A spraying drone carries its satellite antenna on a short mast above one of its arms. This part joins the mast to the arm.

- Arm: eight-sided aluminium profile, 36 mm wide and 40 mm high, with flats of 14 mm at top and bottom and 16 mm at the sides. It must not be drilled.
- The part goes on over the arm's free inner end, before the arm is built in.
- Mast: round tube, 14 mm outside, upright over the arm's axis. Its lower end stands 24 mm above that axis.
- The antenna weighs 45 g and sits 90 mm above the arm's axis. Hard landings reach three times its weight.
- Spray mist and wash water.
- 2,000 a year.

The arm can't be drilled, so I grip it with a slit ring. The ring follows the eight flats, and these keep the mast from rolling round the arm. It is 20 mm long with 3 mm walls. The load is only about 1.3 N, so stiffness and a sound moulding set the wall, not strength.

Under the arm the ring ends in a split ear with a 2 mm slit, and one M3 screw pinches it. On top stands a round boss with a socket 20 mm deep. The socket narrows from 14.5 mm at its mouth to just over 14 mm at its floor: the draft lets the core out, the mast centres at the bottom, and adhesive fills the rest. The floor leaves 4 mm over the arm.

I mould it in PA6-GF30, drawn along the arm, with a side core for the socket. The bore opens slightly from its middle to both ends, so it grips at mid-length first. The screw hole is drilled.

CAD program (FreeCAD, mm):

```python
"""Mast bracket. A slit ring round the inner arm, which runs along x."""

import FreeCAD as App
import Part
from FreeCAD import Vector
from math import hypot, radians, tan

DRAFT = 0.6
SLOPE = tan(radians(DRAFT))
WALL_FILLET = 1
ARM_W, ARM_H, ARM_TOP_FLAT, ARM_SIDE_FLAT = 36, 40, 14, 16
MAST_D = 14
MAST_FROM = 24


def rectangle(x0, x1, y0, y1):
    return [(x0, y0), (x1, y0), (x1, y1), (x0, y1)]


def inset(points, by):
    """The polygon with every side moved inward."""
    before, after = points[-1:] + points[:-1], points[1:] + points[:1]
    sense = 1 if sum(p[0] * q[1] - p[1] * q[0] for p, q in zip(points, after)) > 0 else -1
    moved = []
    for a, p, b in zip(before, points, after):
        u = Vector(p[0] - a[0], p[1] - a[1], 0).normalize()
        v = Vector(b[0] - p[0], b[1] - p[1], 0).normalize()
        k = sense * by / (1 + u.dot(v))
        moved.append((p[0] - k * (u.y + v.y), p[1] + k * (u.x + v.x)))
    return moved


def faceted(points, levels):
    """A polygon in y and z carried along x through levels (x, inset), with flat sides."""
    rings = [[Vector(x, y, z) for y, z in inset(points, by)] for x, by in levels]
    sides = [[a[i - 1], a[i], b[i], b[i - 1]] for a, b in zip(rings, rings[1:]) for i in range(len(points))]
    faces = [Part.Face(Part.makePolygon(f + f[:1])) for f in (rings[0], *sides, rings[-1])]
    return Part.makeSolid(Part.makeShell(faces))


def parted(points, below, above):
    """A prism that narrows both ways from its parting plane."""
    return faceted(points, [(x, abs(x) * SLOPE) for x in (below, 0, above)])


def arm_section(grow=0.0):
    """The inner arm's eight sides in y and z."""
    w, h, a, b = ARM_W / 2, ARM_H / 2, ARM_TOP_FLAT / 2, ARM_SIDE_FLAT / 2
    return inset([(w, b), (a, h), (-a, h), (-w, b), (-w, -b), (-a, -h), (a, -h), (w, -b)], -grow)


MAST_PINCH_Z, MAST_SOCKET_TOP = -28, 44
POST_R = (MAST_D + 5.4) / 2


def mast_core():
    r, length = (MAST_D + 0.5) / 2, MAST_SOCKET_TOP + 1 - MAST_FROM
    return Part.makeCone(r, r - length * SLOPE, length, Vector(0, 0, MAST_SOCKET_TOP + 1), Vector(0, 0, -1))


def on_post_foot(v):
    return abs(hypot(v.X, v.Y) - POST_R) < 0.01 and 20 < v.Z < 24


def on_lug_root(v):
    return abs(v.X) < 6.5 and abs(v.Y) < 5.5 and -23.5 < v.Z < -22.5


ring = parted(arm_section(3), -13, 13)
lug = parted(rectangle(-5, 5, MAST_PINCH_Z - 5, -21), -6, 6)
post = Part.makeCylinder(POST_R, MAST_SOCKET_TOP - 21, Vector(0, 0, 21))
bracket = ring.multiFuse([lug, post]).removeSplitter()

# The inside corners where the post and the pinch lug meet the ring
inside = [e for e in bracket.Edges
          if all(on_post_foot(v) for v in e.Vertexes) or all(on_lug_root(v) for v in e.Vertexes)]
bracket = bracket.makeFillet(WALL_FILLET, inside)
bracket = bracket.common(Part.makeBox(20, 60, MAST_SOCKET_TOP + 40, Vector(-10, -30, -40)))

# The arm's bore and the slit widen toward both ends
flare = [(-11, -11 * SLOPE), (0, 0), (11, -11 * SLOPE)]
bracket = bracket.cut(faceted(arm_section(-0.04), flare))
bracket = bracket.cut(faceted(rectangle(-1, 1, MAST_PINCH_Z - 6, -18), flare))
bracket = bracket.cut(mast_core())
bracket = bracket.cut(Part.makeCylinder(3.4 / 2, 12.5, Vector(0, 6, MAST_PINCH_Z), Vector(0, -1, 0)))

result = bracket.removeSplitter()
Part.show(result)
```
